- Fills the space under a toy gun's body between the two grip plates of its pump slide, so the plates stay apart under a hard squeeze.
- 600 a year: three to a slide, stacked sideways to match a body 18 mm thick.
- Datum: the slide's middle, on the body's underside, Y up.
- The grip plates are 74 mm long here and end at Y −13, with their lower corners cut off by 11 × 11 mm. The outer edges should run flush.
- The stack slides along the underside and must not rub on it.
- Screws, 3.5 × 15 mm, come from both sides at Y −6.5: the right pair at X ±19, the left pair at X ±9. Each passes 6 mm of grip plate and 0.5 mm of veneer first.
- Sheet sold as 6 mm may measure only 5.4 mm.

Three layers of 6 mm plywood give the body's 18 mm from the same sheet, so I rout one shape three times. It is 74 mm long and 12.5 mm high. The top stands 0.5 mm below the body to run clear, and the lower corners follow the grip plates.

Each screw reaches 15 − 6 − 0.5 = 8.5 mm into the stack. Two from opposite sides need 17 mm, but three thin sheets make only 16.2 mm, so tips on one axis would meet. With the pairs at ±19 and ±9 they pass each other. Every layer gets all four 2.5 mm pilots, which keeps the three pieces identical and lets them go in any order.

The part in build123d (millimetres):

```python
"""Spacer. Y is measured from the body's top edge, so the brief's datum on the underside lies at Y -64."""

from build123d import *

PLY = 6
HEIGHT = 64
SLIDE_L = 74
SLIDE_BOTTOM = -77
SLIDE_CORNER = 11
SCREW_PILOT = 2.5
SCREW_PITCH, SCREW_Y = 38, -70.5
LEFT_SCREW_PITCH = 18  # the left screws have pilots of their own, so their tips pass the right ones in thin plywood
SLIDE_PLAY = 0.5  # gap between the body's underside and the spacer's top
SPACER_TOP = -HEIGHT - SLIDE_PLAY


def outline(corners):
    """A face from (x, y, radius) corners; a radius of 0 leaves the corner sharp."""
    with BuildSketch() as face:
        turning = sum(a[0] * b[1] - b[0] * a[1] for a, b in zip(corners, corners[1:] + corners[:1]))
        Polygon(*[c[:2] for c in (corners if turning > 0 else corners[::-1])], align=None)
        for x, y, radius in corners:
            if radius:
                fillet(face.vertices().sort_by_distance((x, y, 0))[0], radius)
    return face.sketch


RIGHT_SCREWS = [(side * SCREW_PITCH / 2, SCREW_Y) for side in (-1, 1)]
LEFT_SCREWS = [(side * LEFT_SCREW_PITCH / 2, SCREW_Y) for side in (-1, 1)]
SLIDE_SCREWS = sorted(RIGHT_SCREWS + LEFT_SCREWS)


def slide_profile(top, top_radius):
    end, knee = SLIDE_L / 2, SLIDE_BOTTOM + SLIDE_CORNER
    radius = min(4, top - knee - 0.5)
    return outline([(-end, top, top_radius), (-end, knee, radius), (SLIDE_CORNER - end, SLIDE_BOTTOM, 4), (end - SLIDE_CORNER, SLIDE_BOTTOM, 4), (end, knee, radius), (end, top, top_radius)])


def spacer_profile():
    return slide_profile(SPACER_TOP, 0.5)


with BuildPart() as spacer:
    extrude(spacer_profile(), amount=PLY)
    with Locations(*SLIDE_SCREWS):
        Hole(SCREW_PILOT / 2)

result = spacer.part
```
